Please design the lower half of a folding two-blade propeller's centre. It sits on the motor and carries the two blade pivots.

Take the centre of the motor's seat as datum, z up. The seat is 22 mm across, with a 4 mm pilot 4.5 mm high and two M3 threads 7.5 mm deep at x = ±7. The pivots are at y = ±24. At each, an 8 mm steel sleeve with 0.3 mm chamfers stands with its lower end at z = 6, and a 16 mm washer lies round it at z = 8. An M4 screw comes down through the sleeve; its tip reaches z = 0.65.

The blade roots turn about the pivots with a radius of 14 mm, from z = 9.6 to 16. A clamping plate lies above from z = 16.65. It has 6.5 mm holes at x = ±7 for the heads, 5.5 mm across and 3 mm high, of the two M3 × 20 cap screws that hold this part to the motor.

At 6,000 rpm each blade's pull puts about 0.8 kN outward on this part. Peak motor torque is 2.5 N m. It must run true, in wet and spray. 1,200 a year.

The sleeves' seats decide this part: they carry 0.8 kN each and must be placed accurately, or the propeller shakes. I mill it from flat 6061 bar and anodise it.

Each arm is 20 mm wide and 8 mm thick, with a rounded end. Its sleeve seat is 8 mm across and 2 mm deep. The sleeve's chamfer leaves 1.7 mm of that to bear, so the bearing pressure is 800 / (8 × 1.7) = 59 MPa. Seats are held to H8 and 0.02 mm in position. Below each seat an M4 thread takes the screw, with a little over 5 mm engaged.

In the middle the bar grows to a block 28 mm long, 18.8 mm wide and 14 mm high. Here the pilot hole and two 3.4 mm screw holes lie in one row across the blades' pull, and the block makes up for the metal they remove. Its sides stay 0.6 mm clear of the turning blade roots, and its top is 2.65 mm below the clamping plate, so the plate rests only on the pivots.

The part in build123d (millimetres):

```python
"""Propeller hub."""

from build123d import *

CLEAR = {3: 3.4, 4: 4.5}
PILOT_D = 4
BLADE_PIVOT = 24
PROP_HUB_W = 20
PROP_HUB_T = 8
PROP_SCREW = 7
STOP_L = 28
STOP_H = 14
ROOT_R = 14
BLADE_PIN = 8
BLADE_PIN_SEAT = 2
CUT = Mode.SUBTRACT


def rod(d, a, b, mode=Mode.ADD):
    """A cylinder from a to b in the part being built."""
    a, b = Vector(a), Vector(b)
    add(Solid.make_cylinder(d / 2, (b - a).length, Plane(origin=a, z_dir=b - a)), mode=mode)


def block(a, b, mode=Mode.ADD):
    """A box between two corners in the part being built."""
    low = Vector(*map(min, a, b))
    add(Solid.make_box(*(Vector(*map(max, a, b)) - low), Plane(low)), mode=mode)


STOP_W = 2 * (BLADE_PIVOT - ROOT_R - 0.6)


def prop_bar(thickness, hole):
    with BuildPart() as bar:
        with BuildSketch() as outline:
            SlotCenterToCenter(2 * BLADE_PIVOT, PROP_HUB_W, rotation=90)
            RectangleRounded(STOP_L, STOP_W, 2)
            fillet([v for v in outline.vertices() if abs(abs(v.X) - PROP_HUB_W / 2) < 0.01 and abs(v.Y) < BLADE_PIVOT - 1], 1.6)
            with Locations((-PROP_SCREW, 0), (PROP_SCREW, 0)):
                Circle(hole / 2, mode=CUT)
        extrude(amount=thickness)
    return bar.part


bar = prop_bar(STOP_H, CLEAR[3])
with BuildPart() as hub:
    add(bar)
    for side in (-1, 1):
        y = side * BLADE_PIVOT
        block((-STOP_L, side * STOP_W / 2, PROP_HUB_T), (STOP_L, 2 * y, STOP_H), CUT)
        rod(4, (0, y, 0), (0, y, PROP_HUB_T), CUT)
        rod(BLADE_PIN, (0, y, PROP_HUB_T - BLADE_PIN_SEAT), (0, y, PROP_HUB_T), CUT)
    rod(PILOT_D, (0, 0, 0), (0, 0, STOP_H), CUT)

result = hub.part
```
